- Fixed bracket inside a microphone's head. Two joined capsules, 60 g together, hang from it on rubber posts.
- Datum: centre of the flat seat below; heights go up from it.
- Seat: tapped M2 at 4 mm right and 4 mm forward, and at the opposite corner. Leads rise through the centre, in a grommet made for a 4 mm hole.
- Posts: two on each side, pointing sideways, 18.5 mm up and 5 mm forward and back of centre. Their shoulders start 9.5 mm from the centre. Behind each is a neck, 2.5 mm across and 1 mm long, and a 3.6 mm button that ends 6.5 mm from the centre.
- Capsules: 32 mm discs centred 18.5 mm up. The front one begins 12 mm ahead of centre; the rear one's screw heads end 11.7 mm behind it. In a fall they must be stopped within 3.5 mm, fore and aft.
- One lead has to pass out sideways below the posts.
- 2,000 a year.

A U of sheet metal gives the posts two upright walls and the seat a flat base in one piece. I use 1 mm brass, the length of the posts' necks, cut by laser and bent with a 1 mm inside radius.

The walls are 19 mm apart over their outsides, where the shoulders start. Four 2.5 mm holes take the necks, and the wider buttons hold behind them.

The bracket is also the bump stop. It is 18 mm long, so its edges stand 9 mm from the centre: 3 mm from the front capsule and 2.7 mm from the rear one's screw heads. At 35 mm tall it spans the capsules' full height, and the top corners are rounded by 1 mm.

Each wall has two 12 mm windows. A lead leaves through a lower one. They keep 3 mm of metal at the front and rear edges, 2 mm at the top and 2.6 mm to the post holes. The base has a 4 mm hole for the grommet and two of 2.2 mm for the screws.

The model, in FreeCAD:

```python
"""Stirrup. Stands between the capsules; its edges stop them in a fall, the front one's rim after 3 mm and the rear one's screw heads after 2.7 mm."""

import FreeCAD as App
import Part
from FreeCAD import Vector

BARREL_Z = 4.6
HEAD_Z = BARREL_Z + 158.5
CLEAR = {1.6: 1.8, 2: 2.2, 2.5: 2.7, 3: 3.4, 4: 4.5, 5: 5.5}
FRAME_BORE = 47
SADDLE_L = 18
SADDLE_T = 5
ISOLATOR_WAIST = 2.5
ISOLATOR_PITCH = 10
CARRIER_T = 1
CARRIER_R = 1
STIRRUP_X, STIRRUP_TOP, STIRRUP_WINDOW, STIRRUP_WINDOW_Z, STIRRUP_SCREW = 9.5, 16.5, 12, 8.5, 4
PILOT_BORE = 4
CORNER = 1
SADDLE_Z = HEAD_Z - FRAME_BORE / 2 + SADDLE_T
STIRRUP_HOLES = [(s * STIRRUP_SCREW, s * STIRRUP_SCREW) for s in (-1, 1)]
STIRRUP_H = HEAD_Z - SADDLE_Z + STIRRUP_TOP


def block(x, z, r):
    """A block of half width x from z up to the top, with its lower edges rounded to r."""
    box = Part.makeBox(2 * x, SADDLE_L, STIRRUP_H - z, Vector(-x, -SADDLE_L / 2, z))
    lower = [e for e in box.Edges if e.BoundBox.ZMax < z + 0.01 and e.BoundBox.XLength < 0.01]
    return box.makeFillet(r, lower)


base_holes = [Part.makeCylinder(PILOT_BORE / 2, CARRIER_T)] + [
    Part.makeCylinder(CLEAR[2] / 2, CARRIER_T, Vector(x, y, 0)) for x, y in STIRRUP_HOLES
]

side_holes = [
    Part.makeCylinder(d / 2, 2 * STIRRUP_X, Vector(-STIRRUP_X, y, HEAD_Z - SADDLE_Z + z), Vector(1, 0, 0))
    for d, y, z in [
        (ISOLATOR_WAIST, -ISOLATOR_PITCH / 2, 0),
        (ISOLATOR_WAIST, ISOLATOR_PITCH / 2, 0),
        (STIRRUP_WINDOW, 0, -STIRRUP_WINDOW_Z),
        (STIRRUP_WINDOW, 0, STIRRUP_WINDOW_Z),
    ]
]

result = block(STIRRUP_X, 0, CARRIER_R + CARRIER_T).cut(block(STIRRUP_X - CARRIER_T, CARRIER_T, CARRIER_R))
corners = [e for e in result.Edges if e.BoundBox.ZMin > STIRRUP_H - 0.01 and e.BoundBox.YLength < 0.01]
result = result.makeFillet(CORNER, corners).cut(base_holes + side_holes)

Part.show(result)
```
